A spring balancer pulls on a robot's arm through a sliding rod. The rod needs a guide at each end of a tube in the balancer's iron cap.

- Rod: ground and hardened, 45 mm in diameter. It strokes about 150 mm at up to 0.3 m/s.
- The spring pull runs along the rod, so the guide sees only small side loads.
- Tube: bored 55 mm, 120 mm long, with a flat face at each end. One guide goes in from each end, and grease is pumped into the space between them.
- Each guide also holds a bought rod wiper, 45 × 55 × 7 mm, at its outer end.
- Outside the tube the guide may stand out 25 mm and be 70 mm in diameter.
- Dust and splashing water.
- Needed: 600 a year.

The rod is hard and ground, so the guide should be the softer partner and run well on grease. Phosphor bronze does both, and the shape is fully round, so it is turned from bar.

The sleeve is 36 mm long. Two of them leave 48 mm of the 120 mm tube as a grease space. The sleeve is 55.08 mm outside, a press fit in the 55 mm bore. The play has to be in the bush, because the rod is ground stock: I turn the bore to 45.1 mm, and pressing takes back about two thirds of that 0.1 mm, which leaves the rod some 0.035 mm of play.

A flange 66 mm across and 11 mm thick stops against the tube's face. A 55 mm pocket, 7 mm deep, holds the wiper flush in the flange and leaves 4 mm of bronze behind it.

CAD program (CadQuery, mm):

```python
"""Rod bush."""

import cadquery as cq

PRESS = 0.08
LEAD = 0.6  # lead-in chamfers
ROD_WIPER_D, ROD_WIPER_WIDTH = 55, 7
ROD_D = 45

LENGTH = 47
SHOULDER = 36
body_r = (55 + PRESS) / 2
flange_r = 66 / 2
bore_r = (ROD_D + 0.1) / 2
wiper_r = ROD_WIPER_D / 2
wiper_seat = LENGTH - ROD_WIPER_WIDTH

# The section, to be revolved about z
section = [
    # outside
    (body_r - LEAD, 0),
    (body_r, LEAD),
    (body_r, SHOULDER),
    (flange_r - LEAD, SHOULDER),
    (flange_r, SHOULDER + LEAD),
    (flange_r, LENGTH - LEAD),
    (flange_r - LEAD, LENGTH),
    # inside
    (wiper_r + LEAD, LENGTH),
    (wiper_r, LENGTH - LEAD),
    (wiper_r, wiper_seat),
    (bore_r + LEAD, wiper_seat),
    (bore_r, wiper_seat - LEAD),
    (bore_r, LEAD),
    (bore_r + LEAD, 0),
]

result = cq.Workplane("XZ").polyline(section).close().revolve(360, (0, 0, 0), (0, 1, 0))
```
